This part is a complete pocket tool that draws the free wing of a cage nut through a rack rail's square hole. Dimensions are from the hole's centre on the rail's front face.

- Hole: 9.5 mm square. The next hole's centre in the same rack unit is 15.875 mm above or below, but across the joint between two units it is only 12.7 mm away; the rail's edge is 7.5 mm to one side.
- Rail: 0.7 to 2.5 mm thick.
- Free wing: behind the rail, above, below or to either side of the hole, 6 to 6.5 mm from centre, 8 mm wide. It must be pressed inside the hole's edge.
- It must also straddle a cage 12 to 13 mm wide, which pushes outward with up to 40 N.
- Loads: 20 N from the wing together with 40 N of pull, with no permanent bend.
- Hand: a 20 x 15 mm hold, at least 20 mm in front of the rail.
- Room: 65 x 30 x 12 mm.
- Indoors, sweaty hands, no sharp edges.
- 20,000 a year, at low cost.

Straddling the cage calls for two fingers, and the neighbouring holes limit their spread. Two holes of one unit span 25.375 mm, so the fork is 24.5 mm wide, with 6 mm fingers and a 12.5 mm slot. Across the joint between units two holes span only 22.2 mm, too little for the fork, but every hole has a neighbour in its own unit. A 13 mm cage springs them slightly apart.

Each finger arches over the hole's edge and drops 2.6 mm to a flat lip, enough to get outside a wing that overhangs by 1.25 mm. A slight tilt covers 1.75 mm. The 32-degree fall lifts the lip as the tool is pulled out.

At the slot's root, wing load and pull give about 720 MPa in a 6 x 1.2 mm section. Annealed steel would bend, so C45 strip is blanked and formed soft, then hardened to about 48 HRC. The tight bends keep a 1.8 mm inside radius to avoid cracking, and the slot's root corners are rounded to 1.5 mm.

Tumbling removes burrs; yellow zinc resists sweat. Plating leaves hydrogen in steel this hard, though, and an unbaked finger could later snap under load. The tools are therefore baked at about 200 °C for 18 hours, starting within 4 hours of plating and before the yellow passivation, which the heat would spoil. The bake is cooler than the temper, so the hardness stays. The solid grip is 17.5 mm long.

The model, in FreeCAD:

```python
"""Tool. Origin: middle of the back edge, on the underside. The fingers point to -y.

Hardened to about 48 HRC, then zinc plated. Bake at about 200 degrees C for 18 hours,
starting within 4 hours of plating and before the yellow passivation.
"""

import math

import FreeCAD as App
import Part
from FreeCAD import Vector

THICK = 1.2
WIDTH = 24.5  # two 9.5 square holes of an EIA-310 rail, 15.875 apart, span 25.375
FINGER = 6
SLOT = WIDTH - 2 * FINGER  # takes a cage nut across its wings
GRIP = 17.5  # from the back edge to the root of the slot
ROOT_R = 1.5
GRIP_CHAMFER = 3
LIP_CHAMFER = 1.2  # leads the lip into the hole
CORNER_R = 0.6  # on the corners of the chamfers
SHANK = 34.5
RAMP = 9.5
RAMP_ANGLE = 45
ARCH_R = 5.5
FALL = 2.5  # a straight land between arch and heel
FALL_ANGLE = 32  # shallow, so that it does not wedge on the hole's edge
LIP = 2 * THICK  # the flat beyond the heel
BEND_R = 1.8  # knee and heel, as tight as the annealed strip bears


def bend(radius, start, end):
    """Chord of an arc whose heading turns from start to end, in degrees."""
    chord = 2 * radius * math.sin(math.radians(abs(end - start) / 2))
    heading = math.radians((start + end) / 2)
    return Vector(0, chord * math.cos(heading), chord * math.sin(heading))


def upright_edges(shape, y_min, y_max):
    """Edges parallel to z that lie between y_min and y_max."""
    edges = []
    for edge in shape.Edges:
        a, b = edge.Vertexes[0].Point, edge.Vertexes[-1].Point
        if math.hypot(b.x - a.x, b.y - a.y) < 1e-5 and y_min < a.y < y_max:
            edges.append(edge)
    return edges


# Formed strip, drawn along its underside and back along its top
# Length or radius, heading at the start, heading at the end
steps = [
    (SHANK, 180, 180),
    (BEND_R + THICK, 180, 180 - RAMP_ANGLE),
    (RAMP, 180 - RAMP_ANGLE, 180 - RAMP_ANGLE),
    (ARCH_R, 180 - RAMP_ANGLE, 180 + FALL_ANGLE),
    (FALL, 180 + FALL_ANGLE, 180 + FALL_ANGLE),
    (BEND_R + THICK, 180 + FALL_ANGLE, 180),
    (LIP, 180, 180),
    (THICK, 90, 90),
    (LIP, 0, 0),
    (BEND_R, 0, FALL_ANGLE),
    (FALL, FALL_ANGLE, FALL_ANGLE),
    (ARCH_R + THICK, FALL_ANGLE, -RAMP_ANGLE),
    (RAMP, -RAMP_ANGLE, -RAMP_ANGLE),
    (BEND_R, -RAMP_ANGLE, 0),
    (SHANK, 0, 0),
    (THICK, -90, -90),
]
outline = []
point = Vector(-WIDTH / 2, 0, 0)
for size, start, end in steps:
    if start == end:
        heading = math.radians(start)
        target = point + Vector(0, size * math.cos(heading), size * math.sin(heading))
        outline.append(Part.LineSegment(point, target).toShape())
    else:
        middle = point + bend(size, start, (start + end) / 2)
        target = point + bend(size, start, end)
        outline.append(Part.Arc(point, middle, target).toShape())
    point = target
tool = Part.Face(Part.Wire(outline)).extrude(Vector(WIDTH, 0, 0))

# Slot between the fingers
box = tool.BoundBox
slot = Part.makeBox(
    SLOT,
    box.YLength,
    box.ZLength + THICK,
    Vector(-SLOT / 2, -GRIP - box.YLength, 0),
)
slot = slot.makeFillet(ROOT_R, upright_edges(slot, -math.inf, math.inf))
tool = tool.cut(slot)

# Clipped corners of the lips and the grip
tool = tool.makeChamfer(LIP_CHAMFER, upright_edges(tool, -math.inf, -SHANK))
tool = tool.makeChamfer(GRIP_CHAMFER, upright_edges(tool, -GRIP / 2, math.inf))
corners = upright_edges(tool, -math.inf, -SHANK) + upright_edges(tool, -GRIP / 2, math.inf)
tool = tool.makeFillet(CORNER_R, corners)

result = tool
Part.show(result)
```
